A baitcasting reel lays its line evenly by moving a carriage to and fro in front of the spool. This shaft drives the carriage and turns in one direction while winding.

- Frame plates: inner faces 41.5 mm apart, 1.5 mm thick at the crank side and 1.3 mm at the other, each with a 3 mm bearing hole.
- Outside the crank-side plate, a pinion 2.8 mm wide with a 2.2 mm square hole is pressed on.
- The carriage slides on the shaft with a 4.5 mm bore and is 7.5 mm wide. Its stroke should match a spool 32.6 mm wide.
- A pawl in the carriage swivels freely. Its blade is 0.8 mm thick and 3.45 mm long with pointed ends, and reaches to 1.65 mm from the shaft's axis.
- The carriage must reverse by itself at both ends, without springs.
- Wet line drips on it. 50,000 a year.

One direction of turning has to give two directions of travel, so the shaft carries a right-hand and a left-hand groove that join at the ends. The pawl follows one out and the other back.

The lead is 5.3 mm over 6.5 turns. Over the last quarter turn at each end the lead eases off in two steps, and the stroke comes to 33.1 mm. The carriage then stops 0.4 mm short of each plate. The groove is 1.2 mm wide, which lets the 0.8 mm blade swing. Where the grooves cross, the gap in each wall is about 1.7 mm long, so the 3.45 mm blade bridges it. The 3.1 mm root leaves 0.1 mm under the blade.

Stainless 303 resists the wet and cuts well when each groove is chased. The body is ground to 4.45 mm for the carriage. It is 41.2 mm long, leaving 0.15 mm at each plate. Journals are 2.95 mm, and a milled square takes the pinion.

The part in CadQuery (millimetres):

```python
"""Worm, along z. The origin is midway between the plates' inner faces; the crank side (HEAD) is toward -z, the other (TAIL) toward +z."""

import cadquery as cq

GAP = 41.5
HEAD_T = 1.5
TAIL_T = 1.3
GEAR_W = 2.8
PLAY, TIGHT = 0.05, 0.02  # comes off each shaft that runs or slips in a hole; goes onto each that is pressed in
SQUARE = 2.2
WORM_D, WORM_ROOT, WORM_JOURNAL, LEAD, WORM_TURNS, GROOVE_W = 4.5, 3.1, 3, 5.3, 6.5, 1.2
RETURN_STEPS = (0.25, 0.75)  # the lead eases off in steps over a quarter turn at each end
WORM_NOSE, FLOAT = 1.8, 0.15
STROKE = LEAD * (WORM_TURNS - 0.25)
INNER = GAP / 2
HEAD_OUT = INNER + HEAD_T
WORM_PINION_AT = HEAD_OUT + FLOAT
WORM_END = WORM_PINION_AT + GEAR_W


def rod(d, z0, z1):
    return cq.Workplane("XY", origin=(0, 0, z0)).circle(d / 2).extrude(z1 - z0)


def square(across, d, z0, z1):
    """A square milled on a round of diameter d."""
    bar = cq.Workplane("XY", origin=(0, 0, z0)).rect(across, across).extrude(z1 - z0)
    return bar.intersect(rod(d, z0, z1))


def groove_run(step=180):
    """The right-hand groove from one return to the other: (start angle, start z, angle covered, lead) for each stretch."""
    easing = [(90 / len(RETURN_STEPS), LEAD * share) for share in RETURN_STEPS]
    stretches = [*easing, *[(step, LEAD)] * round((360 * WORM_TURNS - 180) / step), *easing[::-1]]
    run, angle, z = [], 0, -STROKE / 2
    for turn, lead in stretches:
        run.append((angle, z, turn, lead))
        angle, z = angle + turn, z + lead * turn / 360
    return run


def groove_stretch(turn, lead):
    """One stretch of the right-hand groove, starting on +x at z = 0."""
    r0, r1 = WORM_ROOT / 2 - 0.1, WORM_ROOT / 2 + 0.9
    corners = [(r0, -GROOVE_W / 2), (r1, -GROOVE_W / 2), (r1, GROOVE_W / 2), (r0, GROOVE_W / 2)]
    helices = [
        cq.Wire.makeHelix(lead, lead * turn / 360, r, center=cq.Vector(0, 0, z)).Edges()[0]
        for r, z in corners
    ]
    sides = [cq.Face.makeRuledSurface(a, b) for a, b in zip(helices, helices[1:] + helices[:1])]
    ends = [
        cq.Face.makeFromWires(cq.Wire.makePolygon(points, close=True))
        for points in ([h.startPoint() for h in helices], [h.endPoint() for h in helices])
    ]
    return cq.Solid.makeSolid(cq.Shell.makeShell(sides + ends))


body, nose = INNER - FLOAT, INNER + TAIL_T + WORM_NOSE

# the grooves go right through a sleeve, which the root then fills
worm = rod(WORM_D - PLAY, -body, body).cut(rod(WORM_JOURNAL, -body, body))
for angle, z, turn, lead in groove_run():
    groove = groove_stretch(turn, lead).moved(cq.Location((0, 0, z), (0, 0, angle)))
    worm = worm.cut(cq.Workplane(obj=groove))
    worm = worm.cut(cq.Workplane(obj=groove.mirror("XZ")))  # the left-hand groove

worm = worm.union(rod(WORM_ROOT, -body, body))
journal = rod(WORM_JOURNAL - PLAY, -WORM_PINION_AT, nose).faces(">Z").edges().fillet(1)
worm = worm.union(journal)
worm = worm.union(square(SQUARE + TIGHT, WORM_JOURNAL - PLAY, -WORM_END, 0))

result = worm
```
